The upper bearing of a 48,000 rpm pump spindle floats on rubber, and this part holds it down from above. The bearing's 32 mm outer ring ends 0.1 mm below the flat top of its carrier, which is the datum; on it lies a rubber ring of 27 mm bore and 1.5 mm cord that needs 20 to 28% squeeze, and the bearing must meet metal once it has risen by that 0.1 mm. The carrier offers three M3 threads on a 46 mm circle and has a 5 mm gas hole, 32 mm from the axis, that must stay open, while a spinning hub passes through with a 20 mm neck and a 30 mm flange 4.9 mm above the datum; preload and the inverted rotor push with 84 + 28 = 112 N, in rough vacuum with bakeout at 80 °C, and 1,000 are needed a year.

One recess sets both the squeeze and the stop. It is 30.2 mm wide and 1.05 mm deep. With the 0.1 mm below the carrier's top, the 1.5 mm cord has 1.15 mm of room, a squeeze of 23%. Outside the recess the flat underside overlaps the bearing's outer ring and stops it after 0.1 mm.

The cap is turned from 6061-T6, which holds that depth closely, and then drilled for three screws. They share 112 N, or 37 N each, plus the rubber's squeeze, so strength decides little here.

Thickness is limited by the hub. At 4 mm the cap stays 0.9 mm below the spinning flange; at 5 mm it would rub. The 21 mm bore leaves 0.5 mm all round the neck. An outside diameter of 56 mm gives the screw heads a full seat and ends 1.5 mm short of the gas hole.

The model, in build123d:

```python
"""Bearing cap."""

from math import cos, radians, sin
from build123d import *

GROOVE = {1.5: (1.15, 2), 2: (1.5, 2.7), 3: (2.3, 4)}  # O-ring cord: groove depth and width
CLEAR = {3: 3.4, 4: 4.5, 5: 5.5, 6: 6.6}  # clearance holes, by thread
FACE_RING_D, END_PLAY = 30.2, 0.1  # the upper bearing floats between two face rings, short of its metal stops
CAP_D = 56
CAP_T = 4
CAP_CIRCLE = 46
CAP_SCREWS = 3
HUB_NECK = 20


def polar(r, angle):
    return r * cos(radians(angle)), r * sin(radians(angle))


def circle_of(d, count, start=0):
    return [polar(d / 2, start + 360 * i / count) for i in range(count)]


CAP_HOLES = circle_of(CAP_CIRCLE, CAP_SCREWS)
FACE_RING_DEEP = GROOVE[1.5][0] - END_PLAY
CAP = [(CAP_D, 0), (CAP_D, CAP_T)], [(FACE_RING_D, 0), (FACE_RING_D, FACE_RING_DEEP), (HUB_NECK + 1, FACE_RING_DEEP), (HUB_NECK + 1, CAP_T)]
DOWN = (Align.CENTER, Align.CENTER, Align.MAX)


def turned(section):
    """A section revolved about Z."""
    points = section[0] + section[1][::-1]
    with BuildPart() as part:
        with BuildSketch(Plane.XZ) as half:
            Polygon(*[(p[0] / 2, p[1]) for p in points], align=None)
            for d, z, size in (p for p in points if len(p) == 3):
                (chamfer if size > 0 else fillet)(half.vertices().sort_by_distance((d / 2, z, 0))[0], abs(size))
        revolve(axis=Axis.Z)
    return part.part


def holes(face, places, d, depth):
    """Sinks holes into the part being built, from a plane that faces out of it."""
    with Locations(face), Locations(*places):
        Cylinder(d / 2, depth, align=DOWN, mode=Mode.SUBTRACT)


def top(z):
    return Plane.XY.offset(z)


with BuildPart() as cap:
    add(turned(CAP))
    holes(top(CAP_T), CAP_HOLES, CLEAR[3], CAP_T)

result = cap.part
```
